This is the body of a 1.5 kW servo motor inside an actuator leg. Measure from its rear end; it closes against a bearing block at 260 mm.

Inside, from the rear: an end shield with a Ø90 spigot, 5 mm long; a stator, Ø90 × 80, from 58 to 138 mm, shrunk in; a bearing shield, Ø88 × 15, from 155 to 170 mm, also shrunk in. The block's spigot is Ø86 × 5. Four M5 tie bolts run the whole length at ±48 and ±28 mm from the axes. Four Ø14 posts on an 86 mm square carry the leg's force, so yours is only the 14.3 N m of peak torque and the motor's heat.

Outside, stay within 110 mm square. The outer face takes two connectors with Ø16 spigots and four M2.5 each on a 22 mm square, 14 mm either side of centre, at 17 and 36 mm. A cable clamp with two M4, 34 mm apart, sits on the left or right side at 70 mm. Two Ø2.5 switch leads run down the inner face at ±13.5 mm. 180 a year.

Most of what this body needs runs straight along it, so I extrude it in 6063. At 180 a year that is about 47 m of profile, enough to justify a simple die but no casting tool. Aluminium also leads the stator's heat out.

The profile is a 108 mm square with notched corners, rounded about the posts with 1.5 mm of air. The tie bolts' holes stay as extruded, at Ø6 for the profile's scatter. Two grooves with 2.2 mm mouths let the 2.5 mm leads clip in.

Each length is then faced and bored. From the rear the bore steps from Ø90 to Ø88 to the raw Ø84, so stator and bearing shield both go in from that end and each stops on its own shoulder. The front gets an Ø86 register, 6 mm deep.

The connector holes open into the bore, which lets the motor's leads out. I tap the clamp's holes on both sides, so that one housing serves left and right legs.

The part in CadQuery (millimetres):

```python
"""Motor housing."""

import cadquery as cq

LEAD_IN = 0.5
PITCH = {2.5: 0.45, 3: 0.5, 4: 0.7, 5: 0.8, 6: 1, 8: 1.25, 10: 1.5, 16: 1.5}
POST_PITCH = 86
MOTOR_Z, MOTOR_W, NOTCH_R = 85, 108, 8.5
SOCKET_X, SIGNAL_Z, POWER_Z, SOCKET_W = 14, 112, 131, 22
SOCKET_HOLE = 16
SOCKET_THREAD = 6.3
CLAMP_Z = 165
CLAMP_THREAD = 8.1
CLAMP_SCREWS = 17
LEAD_GROOVE = 2.6
LEAD_MOUTH = 2.2
LEAD_Y = 52.2
BLOCK_Z = 355
SHIELD_T = 10
PILOT_H = 5
TIE_AT = (48, 28)
TIE_WAY = 6  # the tie bolts' holes in the housing stay as extruded, with room for the profile's scatter
HOUSING_BORE, STATOR_D, SHIELD_D, BLOCK_PILOT_D = 84, 90, 88, 86
STACK_Z = 153
STACK_L = 80
FRONT_SHIELD_Z = 250
FRONT_SHIELD_T = 15
SLOT_X = 13.5
HOUSING_Z = MOTOR_Z + SHIELD_T
HOUSING_L = BLOCK_Z - HOUSING_Z


def corners(x, y):
    return [(x, y), (-x, y), (-x, -y), (x, -y)]


TIE_HOLES = corners(*TIE_AT)
SOCKET_HOLES = {"signal": (SOCKET_X, SIGNAL_Z), "power": (-SOCKET_X, POWER_Z)}
SOCKET_SCREWS = corners(SOCKET_W / 2, SOCKET_W / 2)
SOCKET_SEATS = {
    kind: cq.Plane((x, MOTOR_W / 2, z - HOUSING_Z), (-1, 0, 0), (0, 1, 0))
    for kind, (x, z) in SOCKET_HOLES.items()
}
CLAMP_SEATS = {
    hand: cq.Plane((hand * MOTOR_W / 2, 0, CLAMP_Z - HOUSING_Z), (0, 1, 0), (hand, 0, 0))
    for hand in (-1, 1)
}
CLAMP_HOLES = [(-CLAMP_SCREWS, 0), (CLAMP_SCREWS, 0)]


def turned(*steps):
    """A turned piece, from the (diameter, height) of each corner of its half section."""
    points = [(d / 2, z) for d, z in steps]
    return cq.Workplane("XZ").polyline(points).close().revolve(360, (0, 0), (0, 1))


def drill_depth(size, thread):
    return thread + 2 * PITCH[size]


def plain_holes(seat, places, d, depth):
    return cq.Workplane(seat).pushPoints(places).circle(d / 2).extrude(-depth)


def tapped_holes(seat, places, size, thread):
    return plain_holes(seat, places, size, thread).union(
        plain_holes(seat, places, size - PITCH[size], drill_depth(size, thread))
    )


def at_outside(edge):
    centre = edge.Center()
    return max(abs(centre.x), abs(centre.y)) > MOTOR_W / 2 - 0.1


def motor_profile(length):
    arm = POST_PITCH - 2 * NOTCH_R
    return (
        cq.Workplane("XY")
        .box(MOTOR_W, arm, length, centered=(True, True, False))
        .union(cq.Workplane("XY").box(arm, MOTOR_W, length, centered=(True, True, False)))
        .edges("|Z")
        .filter(lambda e: not at_outside(e))
        .fillet(NOTCH_R)
        .edges("|Z")
        .filter(at_outside)
        .fillet(1)
    )


def housing_profile(length):
    """The extrusion, with its holes for the tie bolts and two grooves for the switch leads."""
    grooves = [(-SLOT_X, -LEAD_Y), (SLOT_X, -LEAD_Y)]
    mouths = [(x, y - LEAD_GROOVE / 2) for x, y in grooves]
    return (
        motor_profile(length)
        .cut(cq.Workplane("XY").circle(HOUSING_BORE / 2).extrude(length))
        .cut(cq.Workplane("XY").pushPoints(TIE_HOLES).circle(TIE_WAY / 2).extrude(length))
        .cut(cq.Workplane("XY").pushPoints(grooves).circle(LEAD_GROOVE / 2).extrude(length))
        .cut(cq.Workplane("XY").pushPoints(mouths).rect(LEAD_MOUTH, LEAD_GROOVE).extrude(length))
    )


stack, shield, pilot = STACK_Z + STACK_L - HOUSING_Z, FRONT_SHIELD_Z + FRONT_SHIELD_T - HOUSING_Z, HOUSING_L - PILOT_H - 1
housing = (
    housing_profile(HOUSING_L)
    .cut(turned((0, 0), (STATOR_D + 1, 0), (STATOR_D, LEAD_IN), (STATOR_D, stack), (SHIELD_D, stack), (SHIELD_D, shield), (0, shield)))
    .cut(turned((0, pilot), (BLOCK_PILOT_D, pilot), (BLOCK_PILOT_D, HOUSING_L - LEAD_IN), (BLOCK_PILOT_D + 1, HOUSING_L), (0, HOUSING_L)))
)
for seat in SOCKET_SEATS.values():
    housing = housing.cut(plain_holes(seat, [(0, 0)], SOCKET_HOLE, MOTOR_W / 4))
    housing = housing.cut(tapped_holes(seat, SOCKET_SCREWS, 2.5, SOCKET_THREAD))
for seat in CLAMP_SEATS.values():  # on both sides, so that one housing serves every leg
    housing = housing.cut(tapped_holes(seat, CLAMP_HOLES, 4, CLAMP_THREAD))

result = housing
```
